This panel is the left outer skin of a slide stainer, cut away where a coverslipper reaches in for racks. With x from the machine's rear, y inward from its left face and z from the bench, in mm, it meets the base's flange at y = 16.5, up to z = 34; the rear panel's outer face at x = 1.5; a front cheek with its edge through (x 517, z 121), (502, 167.5) and (474.5, 210); and a cap, outer face at y = 1.5, whose lower edge falls from (0, 431) to (169, 387). The opening starts at x = 339 and z = 213, lined by 1 mm trim with a 10 mm outward lip; above it, a wall at y = 30 has its edge through (335, 326), (272, 346), (272, 374) and (172, 411); a 4.5 mm cable leaves at the rear at z = 158; the panel carries only trims, is wiped with detergent, and 400 are made yearly.

The skin carries almost nothing but has to meet several neighbours, so it is one sheet of 1.5 mm aluminium 5052, laser cut, folded, brushed and powder coated. That needs no tooling of its own at 400 a year.

At z = 121 the sheet steps 15 mm inward, which brings its lower part against the base's flange for two M4 screws. The two bends of the step also stiffen the panel along its length. At the rear a 20 mm flange laps over the rear panel and takes two M3 screws. It starts at z = 175, above a 12 mm high notch that lets the cable out.

Along the opening the edge stands 3 mm back. The trim's sheet and bend fit in that space, and its lip still covers 7 mm of panel. Higher up, the edge steps back with the wall's. The top edge laps about 12 mm over the cap, so that joint shows no gap. Towards the cheek, 0.4 to 2 mm is left open.

CAD program (FreeCAD, mm):

```python
"""Left panel."""

import math
import FreeCAD as App
import Part
from FreeCAD import Vector

PANEL_T = 1.5
WAIST_Z, WAIST_INSET = 121, 15
SEAM_REAR, SEAM_FRONT = (0, 443), (515, WAIST_Z)
OPENING = [(540, 299), (532, 270), (532, 224), (521, 213), (350, 213), (339, 224), (339, 317)]
X, Y, Z = Vector(1, 0, 0), Vector(0, 1, 0), Vector(0, 0, 1)
VIEWS = {"x": (Y, Z, X), "y": (X, Z, Y), "z": (X, Y, Z)}
CLEARANCE = {3: 3.4, 4: 4.5}
SCREWS = {
    "left panel": (4, 6, Y, [(x, WAIST_INSET, 24) for x in (66, 483)]),
    "left rear": (3, 6, X, [(0, 13, z) for z in (190, 410)]),
}


def outline(points, radii):
    """A face with straight sides, rounded at the corners that have a radius."""
    bends = []
    for k, (p, r) in enumerate(zip(points, radii)):
        if not r:
            bends.append([p])
            continue
        u = (points[k - 1] - p).normalize()
        v = (points[(k + 1) % len(points)] - p).normalize()
        half = u.getAngle(v) / 2
        reach = r / math.tan(half)
        middle = p + (u + v).normalize() * (r / math.sin(half) - r)
        bends.append([p + u * reach, middle, p + v * reach])
    edges = []
    for k, bend in enumerate(bends):
        edges.append(Part.LineSegment(bends[k - 1][-1], bend[0]).toShape())
        if len(bend) == 3:
            edges.append(Part.Arc(*bend).toShape())
    return Part.Face(Part.Wire(edges))


def beside(corners, by):
    """The corners of a line to the left of the given one, by one distance."""
    points = [complex(*c[:2]) for c in corners]
    ways = [(b - a) / abs(b - a) for a, b in zip(points, points[1:])]
    mitres = [by * (b - a) / (b / a).imag for a, b in zip(ways, ways[1:])]
    moved = [p + m for p, m in zip(points, [1j * ways[0] * by, *mitres, 1j * ways[-1] * by])]
    return [(p.real, p.imag) for p in moved]


def folded(corners, t):
    """The section of a sheet to the left of the corners; inside radii are t."""
    near, far = list(corners), beside(corners, t)
    for k in range(1, len(corners) - 1):
        a, b, c = (complex(*p[:2]) for p in corners[k - 1:k + 2])
        left = ((c - b) / (b - a)).imag > 0
        near[k], far[k] = (*near[k], t + t * left), (*far[k], t + t * (not left))
    return near + far[::-1]


def prism(view, corners, start, end):
    across, up, way = VIEWS[view]
    points = [across * c[0] + up * c[1] + way * start for c in corners]
    radii = [c[2] if len(c) > 2 else 0 for c in corners]
    return outline(points, radii).extrude(way * (end - start))


def screw_holes():
    """The clearance holes that the screws ask of this piece."""
    return [Part.makeCylinder(CLEARANCE[d] / 2, long, Vector(*spot), way)
            for d, long, way, spots in SCREWS.values() for spot in spots]


def side_panel(seam):
    sheet = prism("x", folded([(0, 450), (0, WAIST_Z), (WAIST_INSET, WAIST_Z), (WAIST_INSET, 17)], PANEL_T), 4, 520)
    shape = prism("y", [(0, 17), (498, 17), (SEAM_FRONT[0], 117), (SEAM_FRONT[0], 126), *seam, (172, 398), SEAM_REAR], -1, 20)
    flange = prism("z", folded([(0, 20), (0, 0), (3 * PANEL_T, 0)], PANEL_T), 175, 427)
    return sheet.common(shape).fuse(flange).removeSplitter()


piece = side_panel([(501, 167, 100), (473, 210), *beside(OPENING, 3)[4:], (332, 324), (270, 343), (270, 372), (176, 406)])
piece = piece.cut(prism("y", [(0, 152), (16, 152, 5), (16, 164, 5), (0, 164)], -1, 3))
for hole in screw_holes():
    piece = piece.cut(hole)

result = piece.removeSplitter()
Part.show(result)
```
